In the elbow drive of a robot arm a greased gear sits directly on top of an electric motor. The grease must stay out of the motor. Design the wall between them, which also holds the shaft seal.

Heights count from a shoulder in the motor housing, gear side positive.
- Housing: 72 mm bore above the shoulder, 70 mm below it.
- Gear: a thin flexing disc from +2.9 mm up.
- Winding: its head starts at -1.5 mm and is 53 mm across inside.
- Rotor: a 43 mm flange up to -3.5 mm, and magnets 50 mm across up to -4.5 mm.
- Shaft: 40 mm seal track, up to about 4,500 rpm.
- Seal: 40 × 47 × 4 mm, fitted from the gear side.

It carries no load but the seal's drag, and it must come out for service. We need 300 a year.

Between gear and winding there are only 4.4 mm, but the seal alone is 4 mm wide. So the wall is thin where the winding is and dips into the space inside it.

The disc is 2 mm thick and rests on the shoulder, 0.9 mm under the flexing disc and 1.5 mm over the winding. A hub 51 mm across hangs 2.8 mm below the shoulder, 1 mm inside the winding and 0.7 mm above the rotor's flange. The seal's bore is 47 mm and 4 mm deep, open to the gear side, and ends on a 0.8 mm lip with a 45 mm hole. That leaves a 2 mm hub wall.

Everything is concentric, so it is turned from 6061, which keeps the seal true to the rim in one clamping. The rim is 71.95 mm, 0.05 under its bore, for a weak retaining compound: it seals the joint, and the plate still presses out. Small chamfers lead plate and seal in.

The model, in CadQuery:

```python
"""Seal plate 20. Heights count from the drive's seat in the arm, gear side positive; the housing's shoulder is at 5.5 mm."""

import cadquery as cq

GLUE = 0.05
INPUT_SEAL_WIDTH = 4
LIP = 0.8


class Drive:
    """One size of joint drive. Heights run along its axis from the seat in its link toward the output."""

    def __init__(self, screw, stator, air_gap, input_seal):
        self.air_gap, self.input_seal = air_gap, input_seal
        # diameters
        self.seal_plate = stator + 2
        # gear side
        self.foot = 2 * screw
        # motor side
        self.plate_z, self.plate_top = self.foot - 0.5, self.foot + 1.5


D20 = Drive(screw=3, stator=70, air_gap=51, input_seal=47)


def chamfered(profile):
    """The corners (radius, height) of a turned profile; a third number is the chamfer on that corner."""
    points = []
    for before, corner, after in zip(profile[-1:] + profile, profile, profile[1:] + profile[:1]):
        here = cq.Vector(corner[:2])
        cut = [here + (cq.Vector(other[:2]) - here).normalized() * corner[2] for other in (before, after)] if len(corner) > 2 else [here]
        points += [(p.x, p.y) for p in cut]
    return points


def seal_plate_profile(d):
    """The wall between gear and motor. It carries the seal that keeps the grease in the gear."""
    rim, hub, seal, floor = (d.seal_plate - GLUE) / 2, d.air_gap / 2, d.input_seal / 2, d.plate_top - INPUT_SEAL_WIDTH
    return [(seal - 1, floor - LIP), (hub, floor - LIP, 0.3), (hub, d.plate_z), (rim, d.plate_z, 0.3), (rim, d.plate_top), (seal, d.plate_top, 0.3), (seal, floor), (seal - 1, floor)]


profile = seal_plate_profile(D20)

result = cq.Workplane("XZ").polyline(chamfered(profile)).close().revolve(360, (0, 0), (0, 1))
```
